Design the rod that joins an actuator's coupling piece to the valve's control cone. It moves up by 15 mm to shut. Heights are from the coupling piece's inner face, which the rod stands on, with the valve open.

That piece has an M6 hole, 17 deep, below the face. A return spring, 15.6 mm inside, surrounds the rod from 0 to 70. From 70 to 112 the rod runs in a 10 mm brass bore, and there it must seal 16 bar of water against the air, at -5 to 105 °C. The cone sits at 112. It has a 6.1 mm hole, 15 long, and is clamped by an M6 lock nut 7 mm high.

The actuator pushes with 400 N at most; the spring pulls back with up to 111 N. The rod has to be held from turning while the nut is tightened. 1,500 a year.

Sealing a moving rod for years calls for a surface that doesn't rust, so it is turned from stainless 303.

Above 60 the rod is 9.95 mm and runs in the bore; below, it is cut back to 9.5, since nothing fits there. Two O-rings, one behind the other, sit in grooves at 76 and 82. At full travel they reach 91 and 97, still inside the bore.

Each end steps down to M6. The steps, not the threads, carry the actuator's push into the cone. Under the seals the core is 6.5 mm, so 400 N gives 12 MPa. The upper thread ends 26 above the shoulder, enough for cone and nut.

Two flats, 8 mm across, from 10 to 20, take a spanner while the nut is tightened.

CAD program (FreeCAD, mm):

```python
"""Stem."""

import FreeCAD as App
import Part
from FreeCAD import Vector

STROKE = 15  # of the control cone, and so of the rod
PLAY = 0.1  # of a common sliding fit; this rod takes half
LIGHT_SQUEEZED = 1.75
LIGHT_GROOVE_W = 2.7
FOOT_Z = -85
WEB_Z = 2
WEB_T = 16
SEAT_BORE = 60
FLANGE_H = 4
LID_T = 9
SPRING_ROOF = 12
STEM_D, STEM_WAIST, STEM_THREAD, STEM_THREAD_H, STEM_SEALS = 10, 60, (6, 1), 12, (6, 12)
STEM_ROD_D, STEM_WAIST_D, STEM_AF, STEM_FLATS_AT, STEM_FLATS_H = STEM_D - PLAY / 2, 9.5, 8, 10, 10
PLUG_D = 68
PLUG_RIM = 4
PLUG_BORE_H = 15
SEAT_CHAMFER = 1
RETURN_SPRING = dict(wire=2.2, outer=20, active_coils=18, free_length=110, fitted_length=70)  # 80 N open, 110 N shut
WEB_LOW_Z = WEB_Z - WEB_T
LID_Z = FOOT_Z - LID_T
STEM_Z = LID_Z + SPRING_ROOF - RETURN_SPRING["fitted_length"]
PLUG_Z = WEB_LOW_Z - FLANGE_H - STROKE - PLUG_RIM - (PLUG_D - SEAT_BORE) / 2 + SEAT_CHAMFER
STEM_H = PLUG_Z - STEM_Z


def section(*corners):
    """The half section of a round piece, from corners (diameter, height)."""
    points = [Vector(d / 2, 0, z) for d, z in corners]
    return Part.Face(Part.makePolygon(points + points[:1]))


def groove(inner, outer, z, width):
    base = Vector(0, 0, z)
    return Part.makeCylinder(outer / 2, width, base).cut(Part.makeCylinder(inner / 2, width, base))


def light_groove(d, z):
    """For a seal that moves on the diameter d, in the shaft."""
    return groove(d - 2 * LIGHT_SQUEEZED, d + 1, z - LIGHT_GROOVE_W / 2, LIGHT_GROOVE_W)


def root(thread):
    """The diameter of a male thread's relief."""
    return round(thread[0] - 1.4 * thread[1], 1)


d, rod, waist, top = STEM_THREAD[0], STEM_ROD_D, STEM_WAIST_D, STEM_H + PLUG_BORE_H + STEM_THREAD_H - 1
stem = section(
    (0, -STEM_THREAD_H),
    (d - 2 * 0.7, -STEM_THREAD_H),
    (d, -STEM_THREAD_H + 0.7),
    (d, 0),
    (waist, 0),
    (waist, STEM_WAIST),
    (rod, STEM_WAIST),
    (rod, STEM_H),
    (d, STEM_H),
    (d, top - 0.7),
    (d - 2 * 0.7, top),
    (0, top),
).revolve(Vector(0, 0, 0), Vector(0, 0, 1), 360)
stem = stem.cut(groove(root(STEM_THREAD), STEM_D, -2, 2))
stem = stem.cut(groove(root(STEM_THREAD), STEM_D, STEM_H + PLUG_BORE_H - 3, 2))
for z in STEM_SEALS:
    stem = stem.cut(light_groove(STEM_D, RETURN_SPRING["fitted_length"] + z))
for x in (STEM_AF / 2, -STEM_AF / 2 - 2):
    flat = Part.makeBox(2, STEM_D, STEM_FLATS_H, Vector(x, -STEM_D / 2, STEM_FLATS_AT))
    stem = stem.cut(flat)

result = stem.removeSplitter()
Part.show(result)
```
